One forearm of a toy robot carries a short, open tube on its inner side, like the mouth of a launcher. It is only for show. The forearm gives it a flat seat with a round hole of 2.6 mm through a wall of 1.25 mm, and free room behind. The forearm is of ABS too. The seat is a disc 14.2 mm across, whose middle lies 4.6 mm from the hole's, mostly away from the hand; between its edge and the hand the forearm lies at least 0.2 mm lower. The hand begins 4.2 mm from the hole's centre and stands no higher than the seat, so the tube may reach across that joint.

Requirements:
- it looks like an open pipe about as wide as the wrist;
- it can't be pulled off by a child, as it would be a small part;
- no sharp rim;
- one per robot, 100,000 a year, fitted by hand in one move.

A real pipe would have only its rim to hold on by. This one is a cup: 13.4 mm across, 3.6 mm high, with a floor of 1.3 mm whose underside can be bonded wherever it lies on the seat. That is about 80 mm² of its 141. A pull of 90 N, as in EN 71-1, puts 1.1 N/mm² on the bond if it is spread evenly, but about 10 N/mm² at the bond's edge if it takes hold of the overhanging rim. So the cup is to be bonded with a solvent cement that welds ABS to ABS, over all of the seat that it covers. From outside it still reads as an open tube, and the floor hides the hole.

A peg in the middle, 2.5 mm across and 1.6 mm long, drops into the 2.6 mm hole. It places the cup in one move and leaves 0.05 mm a side for the bond. As the cup is round, it can't be fitted turned the wrong way. At 6.7 mm radius it reaches 2.5 mm past the wrist's joint and covers part of it.

It is moulded in ABS, parted at the floor. The wall is about 1.1 mm thick and tapers by 0.1 mm inside and outside, so it leaves the mould freely. The outer edge of the rim is bevelled by 0.3 mm.

The model, in build123d:

```python
"""Wrist tube."""

import math
from build123d import *

Z = 2
ADD = Mode.ADD
DRAFT = 1
GLUE = 0.05
TUBE_D = 13.4
TUBE_LENGTH = 3.6


def point(axis, h, u, v):
    return Vector(*[(h, u, v), (u, h, v), (u, v, h)][axis])


def turned(axis, centre, profile, mode=ADD, rounding=0):
    """A profile of (radius, place along the axis), revolved. rounding: the radius of its corners off the axis."""
    face = Face(Wire.make_polygon([point(axis, h, centre[0], centre[1] - r) for r, h in profile]))
    if rounding:
        face = face.fillet_2d(rounding, [v for v in face.vertices() if (v.center() - point(axis, tuple(v)[axis], *centre)).length > 0.01])
    add(Solid.revolve(face, 360, Axis(point(axis, 0, *centre), point(axis, 1, 0, 0))), mode=mode)


def post(axis, centre, d, start, end, bevel=0, draft=DRAFT, mode=ADD):
    """A round boss of diameter d at start, with draft and a bevel at its end."""
    way = math.copysign(1, end - start)
    r = d / 2 - math.tan(math.radians(draft)) * abs(end - start)
    tip = [(r, end - way * bevel), (r - bevel, end)] if bevel else [(r, end)]
    turned(axis, centre, [(0, start), (d / 2, start), *tip, (0, end)], mode)


r = TUBE_D / 2
with BuildPart() as tube:
    turned(Z, (0, 0), [(0, 0), (r, 0), (r - 0.1, TUBE_LENGTH - 0.3), (r - 0.4, TUBE_LENGTH), (r - 1.1, TUBE_LENGTH), (r - 1.2, 1.3), (0, 1.3)])
    post(Z, (0, 0), 2.6 - 2 * GLUE, 0, -1.6, 0.3, draft=0)

result = tube.part
```
